Design the upright on the closing side of a machine's cassette door. A safety switch on it holds the door shut with a magnet.

Heights in mm are from the sill's top; widths are from the upright's outer side.

- It stands on a sill 50 deep and meets the lintel at 1,822.
- Outer side: a corner cover's flange, held by M5 screws 25 behind the front face at heights 252, 1,012 and 1,572.
- Front: the switch, 25 × 88, is centred 27 in at height 917, with two M4 screws 68 apart. Its 5 mm cable leaves at the back and must go straight into the machine, through a grommet for a Ø12 hole.
- Front: a foam door seal covers the strip from 2.5 to 12.5.
- A press unit slides in through the doorway, which leaves 54 of width.
- Magnet: 250 N.
- No access inside; wiped with isopropanol. Ten a year.

The switch needs a flat bed, threads and a way out for its cable. A 50 × 50 box tube in 304 with a 5 wall offers all three. Its front is flat over 35 between the rounded corners, so the 25 wide switch lies fully on it, 2 clear of the seal.

A Ø12 hole passes through the front and back walls right behind the switch. The cable crosses the tube there and is never exposed in the doorway. The M4 and M5 threads are cut in the wall, since nuts couldn't be held inside; 5 is at least one diameter for both sizes.

When someone pulls at the locked door, 250 N acts near mid-height: 250 × 1,822 / 4 = 114 N m. Where the cable holes weaken the tube, that makes 114,000 / 8,900 mm³ = 13 MPa.

The tube is sawn to 1,822, drilled and tapped in a jig, and welded into the frame. It leaves 4 beside the press unit.

The model, in build123d:

```python
"""Switch jamb, seen from outside: x = 0 is its middle and x = 25 its outer side, y = 0 its front, z = 0 the sill's top."""

from build123d import *

LENGTH = 3100
SKIRT = 85
DOOR_TOP = 2080
DOOR_H = DOOR_TOP - SKIRT
CORNER = 176
SEAM = 4
SEAMS = (660, 1495, 2330)                       # between electrical, film, press and handler bays
PANEL_SCREW_IN, PANEL_SCREW_Z, COVER_SCREW_Z = 13, (380, 1130, 1780), (420, 1180, 1740)
TUBE = 50
TUBE_CORNER = 1.5
TUBE_WALL = 5
BASE_TOP = 168
LINTEL_H = 90
LINTEL = DOOR_TOP - LINTEL_H
POST_H = LINTEL - BASE_TOP
CROSS_Y = (SEAMS[0] - SEAM / 2, SEAMS[1], SEAMS[2] + SEAM / 2)
FOOT_Y = (CORNER + TUBE / 2, LENGTH / 2, LENGTH - CORNER - TUBE / 2)
HINGE_Z = [DOOR_H / 2 + k * 772 for k in (-1, 0, 1)]
HINGE_SCREW_IN = 19
HINGE_SCREW_PITCH = 36
PULL_Z = 1085
GUARD_IN, GUARD_Z, GUARD_PITCH = 25, PULL_Z, 68  # the guard switches hold each door right behind its handle
BRACKET_Z = (665, 1055, 1755)
BRACKET_PITCH = 50
GUARD_PORT_D = 12
TRAY = (95, 75)
TRAY_Z = 180
LEDGE = (45, 30)
LEDGE_Z = 1930
TRAY_SCREW_DOWN = 10
RISER_L = 1450
RISER_Z = 340
POST_RISER_Y = 1478
CLEAR = {3: 3.4, 4: 4.5, 5: 5.5, 6: 6.6, 8: 9, 10: 11, 12: 13.5, 36: 37}
FRAME_HOLE = CLEAR[6]                           # for an M5 into the welded frame
X, Y, Z = Vector(1, 0, 0), Vector(0, 1, 0), Vector(0, 0, 1)
ADD, CUT = Mode.ADD, Mode.SUBTRACT
MIDDLE = [(0, 0)]


def about(size, middle=0):
    return middle - size / 2, middle + size / 2


def across(axis, at):
    return {"x": Plane.YZ.offset(at), "y": Plane.XZ.offset(-at), "z": Plane.XY.offset(at)}[axis]


def pull(sketch, axis, span, mode):
    extrude(sketch.sketch, amount=abs(span[1] - span[0]), dir={"x": X, "y": Y, "z": Z}[axis], mode=mode)


def pads(axis, span, u, v, places=MIDDLE, r=0, mode=ADD):
    """Rectangles u by v with corner radius r, extruded over span."""
    with BuildSketch(across(axis, min(span))) as sketch:
        with Locations(*places):
            RectangleRounded(u, v, r) if r else Rectangle(u, v)
    pull(sketch, axis, span, mode)


def pockets(axis, span, u, v, places=MIDDLE, r=0):
    pads(axis, span, u, v, places, r, CUT)


def bosses(axis, span, d, places=MIDDLE, bore=0, mode=ADD):
    with BuildSketch(across(axis, min(span))) as sketch:
        with Locations(*places):
            Circle(d / 2)
            if bore:
                Circle(bore / 2, mode=CUT)
    pull(sketch, axis, span, mode)


def holes(axis, span, d, places=MIDDLE):
    bosses(axis, span, d, places, mode=CUT)


def box_tube(axis, span, u, v, wall, at=(0, 0)):
    pads(axis, span, u, v, [at], TUBE_CORNER * wall)
    pockets(axis, span, u - 2 * wall, v - 2 * wall, [at], (TUBE_CORNER - 1) * wall)


def post_rows(side):
    """The y of the five posts on the operator's side (1) or the rear (-1)."""
    return FOOT_Y[0], CROSS_Y[0], SEAMS[1] - side * SEAM / 2, CROSS_Y[2], FOOT_Y[2]


def strip_screws(length):
    """Along a duct or a rail."""
    return [(u, 0) for u in ((120, length / 2, length - 120) if length > 1000 else (40, length - 40))]


width = TUBE
left = "switch"
right = "cover"

with BuildPart() as post:
    box_tube("z", (0, POST_H), width, TUBE, TUBE_WALL, (0, TUBE / 2))
    for side, uses in ((-1, left), (1, right)):
        wall = (0, side * width / 2)
        if "hinges" in uses:
            holes("x", wall, 5, [(HINGE_SCREW_IN, v) for z in HINGE_Z for v in about(HINGE_SCREW_PITCH, SKIRT + z - BASE_TOP)])
        if "cover" in uses:
            holes("x", wall, 5, [(TUBE / 2, z - BASE_TOP) for z in COVER_SCREW_Z])
        if "bulkhead" in uses:
            holes("x", wall, 5, [(TUBE / 2, v) for z in BRACKET_Z for v in about(BRACKET_PITCH, z - BASE_TOP)])
        if "panel" in uses:
            edge = 0 if width > TUBE else SEAM - TUBE / 2
            for span, d in (((0, TUBE / 2), FRAME_HOLE), ((TUBE / 2, TUBE), 12)):  # the head passes through the inner wall
                holes("y", span, d, [(side * (edge + PANEL_SCREW_IN), z - BASE_TOP) for z in PANEL_SCREW_Z])
        if "switch" in uses:
            x = side * (width / 2 - GUARD_IN + SEAM / 2)
            holes("y", (0, TUBE / 2), 4, [(x, z) for z in about(GUARD_PITCH, GUARD_Z - BASE_TOP)])
            holes("y", (0, TUBE), GUARD_PORT_D, [(x, GUARD_Z - BASE_TOP)])
        if "riser" in uses:
            holes("y", (TUBE / 2, TUBE), 4, [(post_rows(-1)[2] - POST_RISER_Y, RISER_Z + u - BASE_TOP) for u, _ in strip_screws(RISER_L)])
        if "trays" in uses:
            holes("y", (TUBE / 2, TUBE), 5, [(0, z + size[1] - TRAY_SCREW_DOWN - BASE_TOP) for size, z in ((TRAY, TRAY_Z), (LEDGE, LEDGE_Z))])

result = post.part
```
